- Hard core of a drive wheel for a household cleaning robot.
- Datum: the gear case's face, on the axle; sizes run from there toward the wheel.
- Axle: a hexagon 6.2 mm across flats, from 2.15 to 9.8 mm, with a pilot for a 2.9 mm tapping screw in its end. The screw's head is 5.5 mm across.
- A bush flange 16 mm across stands out 2 mm from the case.
- Tyre: 70 mm outside diameter, from 1 to 19 mm. It is moulded round this part afterwards and needs at least 3.5 mm of rubber.
- Loads: 36 N on the tread and 0.8 N·m at the peak, in both directions.
- Floors with grit, hair and some water.
- 120,000 a year.

The rim is 62 mm across in the middle, which leaves 4 mm for the tyre. It falls to 61.6 mm at both edges.

A solid core would cool slowly and sink, so this ABS moulding is hollowed from both faces. A 2.2 mm web remains near the middle, where the mould also parts, with a rim about 2 mm thick. The hollow on the case's side makes room for the bush flange; the one on the far side hides the screw's head.

The hub is 11 mm across and starts at 2.15 mm, just clear of the flange. Its 6.3 mm hexagonal socket slips over the axle with 0.1 mm of play and carries the torque on six flats, at a mean pressure of roughly 11 MPa. The screw only holds the wheel on, through a 3.2 mm hole in the web.

Six ribs, 1.4 mm thick, tie hub to rim on the hub's side of the web and pass the tread's load inward.

CAD program (build123d, mm):

```python
"""Wheel. The gear case's face lies at z = 0 and the wheel below it, so the brief's sizes are negative z here."""

import math
from build123d import *

WALL = 2
DRAFT = 0.5
CLEAR = 3.2
TYRE_W = 18
WHEEL_RIM_R = 31


def sin(angle):
    return math.sin(math.radians(angle))


def cos(angle):
    return math.cos(math.radians(angle))


def tan(angle):
    return math.tan(math.radians(angle))


def polar(radius, angle, centre=(0, 0)):
    return centre[0] + radius * cos(angle), centre[1] + radius * sin(angle)


def poly(*points, r=0):
    turn = sum(a[0] * b[1] - b[0] * a[1] for a, b in zip(points, points[1:] + points[:1]))
    with BuildSketch() as sketch:
        Polygon(*(points if turn > 0 else points[::-1]), align=None)
        if r:
            fillet(sketch.vertices(), r)
    return sketch.sketch


def hull(*circles, inset=0):
    """A taut outline round circles (x, y, radius), which are listed anticlockwise."""
    circles = [((x, y), r - inset) for x, y, r in circles]
    pairs = list(zip(circles, circles[1:] + circles[:1]))
    normals = [math.degrees(math.atan2(b[1] - a[1], b[0] - a[0]) - math.acos((ra - rb) / math.dist(a, b))) for (a, ra), (b, rb) in pairs]
    with BuildSketch() as sketch:
        with BuildLine():
            for ((a, ra), (b, rb)), before, angle in zip(pairs, normals[-1:] + normals, normals):
                ThreePointArc(polar(ra, before, a), polar(ra, before + (angle - before) % 360 / 2, a), polar(ra, angle, a))
                Line(polar(ra, angle, a), polar(rb, angle, b))
        make_face()
    return sketch.sketch


def bar(a, b, width):
    return hull((*a, width / 2), (*b, width / 2))


def prism(sketch, z0, z1, draft=DRAFT, on=Plane.XY):
    """The sketch drawn from z0 to z1 over a plane, narrowing on its way by the draft."""
    start, way, solids = on.offset(z0), on.z_dir * (z1 - z0), []
    for face in sketch.faces():
        solid = Solid.extrude(start * face, way)
        sides = [f for f in solid.faces() if abs(f.normal_at().dot(on.z_dir)) < 0.5]
        solids.append(solid.draft(sides, Plane(start.origin, z_dir=way), draft) if draft else solid)
    return solids


def turned(*profile, at=(0, 0)):
    """A profile of (radius, height) revolved about an upright axis."""
    return Pos(at) * Solid.revolve(Face(Wire.make_polygon([(r, 0, z) for r, z in profile])), 360, Axis.Z)


def pad(*args, **words):
    add(prism(*args, **words))


def pocket(*args, **words):
    add(prism(*args, **words), mode=Mode.SUBTRACT)


def posts(points, d, z0, z1, lead=0, draft=DRAFT, on=Plane.XY):
    """Round posts from z0 to z1, with a lead-in at the tip."""
    tip, way = d / 2 - abs(z1 - z0) * tan(draft), math.copysign(lead, z1 - z0)
    end = [(tip, z1 - way), (tip - lead, z1)] if lead else [(tip, z1)]
    add([on * turned((0, z0), (d / 2, z0), *end, (0, z1), at=p) for p in points])


def bores(points, d, z0, z1, lead=0.3, draft=DRAFT, on=Plane.XY):
    """Round holes from their mouth at z0, which has a lead-in, to z1."""
    tip, way = d / 2 - abs(z1 - z0) * tan(draft), math.copysign(lead, z1 - z0)
    mouth = [(d / 2 + lead, z0), (d / 2, z0 + way)] if lead else [(d / 2, z0)]
    add([on * turned((0, z0), *mouth, (tip, z1), (0, z1), at=p) for p in points], mode=Mode.SUBTRACT)


def holes(points, d, z0, z1, on=Plane.XY):
    bores(points, d, z0, z1, 0, 0, on)


AXIS = [(0, 0)]


def hexagon(flats):
    return poly(*(polar(flats / 2 / cos(30), 60 * k) for k in range(6)))


WHEEL_MIDDLE = -1 - TYRE_W / 2


def wheel_rim():
    crown = WHEEL_RIM_R - 0.2
    return turned((0, -1), (crown, -1), (WHEEL_RIM_R, WHEEL_MIDDLE), (crown, -1 - TYRE_W), (0, -1 - TYRE_W))


with BuildPart() as wheel:
    add(wheel_rim())
    bores(AXIS, 2 * WHEEL_RIM_R - 4, -1, WHEEL_MIDDLE + 0.2, 0, 2)
    bores(AXIS, 2 * WHEEL_RIM_R - 4, -1 - TYRE_W, WHEEL_MIDDLE - WALL, 0, 2)
    posts(AXIS, 11, WHEEL_MIDDLE, -2.15)
    spokes = [bar(polar(4.8, 60 * k + 30), polar(WHEEL_RIM_R - 1.4, 60 * k + 30), 1.4) for k in range(6)]
    pad(Sketch(spokes), WHEEL_MIDDLE, -3.5)
    pocket(hexagon(6.3), -2.15, WHEEL_MIDDLE + 0.2)
    holes(AXIS, CLEAR, WHEEL_MIDDLE - WALL, WHEEL_MIDDLE + 0.2)

result = wheel.part
```
